An encoder sits on the flat rear face of a servo motor and needs a sealed cover, IP65. Heights are from that face.

The encoder is 36 across and 21 high with its socket. Two mounting feet reach a radius of 26.4 near the face. Above the socket, allow for a loop of loose cores, 2.4 thick, so that the cover can be lifted off before unplugging.

The 6.5 mm cable leaves at the top, roughly square to the shaft, through an M10 gland with a 5 mm thread and a lock nut. Both hexagons are 13 across flats, and the gland seals on a flat wall.

The motor's face has M3 threads on a 66 circle, at 50 and 130 degrees and their opposites. A sponge gasket lies on it, 2 thick, 53 to 68 across, cut away round the screws to a radius of 3.2.

Stay within 52 of the face and inside the motor's 80 mm square. Four M4 screws hold that face on; their washers reach in to a radius of 38.4 and must stay clear. The encoder reaches about 88 C. 10,000 a year.

The cover carries no load but must stay tight and flat at 88 C. PBT-GF30 does that, and moulding forms cup, rim and gasket seat at once; one slide makes the gland's hole.

The cup is 58 across with 2 mm walls, so its 54 mm mouth clears the feet by 0.6 a side. It is 33 high. Inside, 10 mm remain above the socket for the loop of cores. Walls lean 3 degrees to leave the mould.

The round is cut by a flat 24 above the axis, where the gland can seal. Its 10.3 hole sits 23 up.

The 74 mm rim takes the four screws. A recess 1.35 deep holds the 2 mm gasket, and the rim and four pads round the screws stop on the motor's face. The squeeze is therefore always 0.65, about a third, however hard the screws are tightened.

The model, in build123d:

```python
"""Encoder cover."""

import math
from build123d import *

M3_CLEAR = 3.4
COVER_D, COVER_H, COVER_WALL, COVER_DRAFT, COVER_FLAT = 58, 33, 2, 3, 24
COVER_RIM_D, COVER_RIM_T, COVER_PCD, COVER_ANGLE, COVER_PAD_D = 74, 3.5, 66, 50, 6
COVER_GASKET_ROOM = 1.35
GLAND_HOLE_D = 10.3
GLAND_Z = 23
UP = (Align.CENTER, Align.CENTER, Align.MIN)


def polar(r, degrees):
    return r * math.cos(math.radians(degrees)), r * math.sin(math.radians(degrees))


def ring_of(pcd, count, first=0):
    return [polar(pcd / 2, first + k * 360 / count) for k in range(count)]


COVER_POINTS = [p for side in (1, -1) for p in ring_of(COVER_PCD, 2, side * COVER_ANGLE)]


def cover_outline(inset, z):
    """Round, with a flat on top for the cable's gland."""
    with BuildSketch(Plane.XY.offset(z)) as sketch:
        Circle(COVER_D / 2 - inset)
        with Locations((0, COVER_FLAT - inset)):
            Rectangle(COVER_D, COVER_D, align=(Align.CENTER, Align.MIN), mode=Mode.SUBTRACT)
        fillet([v for v in sketch.vertices() if v.Y > 1], 6)
    return sketch.sketch


def cover_gasket_face(play=0):
    with BuildSketch() as sketch:
        Circle(COVER_PCD / 2 + 1 + play)
        with Locations(*COVER_POINTS):
            Circle(COVER_PAD_D / 2 + 0.2 - play, mode=Mode.SUBTRACT)
        fillet([v for v in sketch.vertices() if abs(v.Y) > 1 and math.hypot(v.X, v.Y) > COVER_PCD / 2], 0.8)
    return sketch.sketch


with BuildPart() as part:
    extrude(cover_outline(0, 0), COVER_H, taper=COVER_DRAFT)
    fillet(part.faces().sort_by(Axis.Z)[-1].edges(), COVER_WALL + 1)
    Cylinder(COVER_RIM_D / 2, COVER_RIM_T, align=UP)
    fillet([e for e in part.edges() if abs(e.center().Z - COVER_RIM_T) < 0.01 and e.length < math.pi * COVER_D], 0.8)
    extrude(cover_outline(COVER_WALL, 0), COVER_H - COVER_WALL, taper=COVER_DRAFT, mode=Mode.SUBTRACT)
    fillet([e for e in part.edges() if abs(e.center().Z - COVER_H + COVER_WALL) < 0.01], 1)
    # The rim and four pads stop on the motor's face, so the gasket's squeeze is set
    extrude(cover_gasket_face(0.2), COVER_GASKET_ROOM, mode=Mode.SUBTRACT)
    with Locations(*COVER_POINTS):
        Cylinder(M3_CLEAR / 2, COVER_RIM_T, align=UP, mode=Mode.SUBTRACT)
    with Locations(Plane((0, COVER_FLAT, GLAND_Z), z_dir=(0, 1, 0))):
        Hole(GLAND_HOLE_D / 2, 2 * COVER_WALL)

result = part.part
```
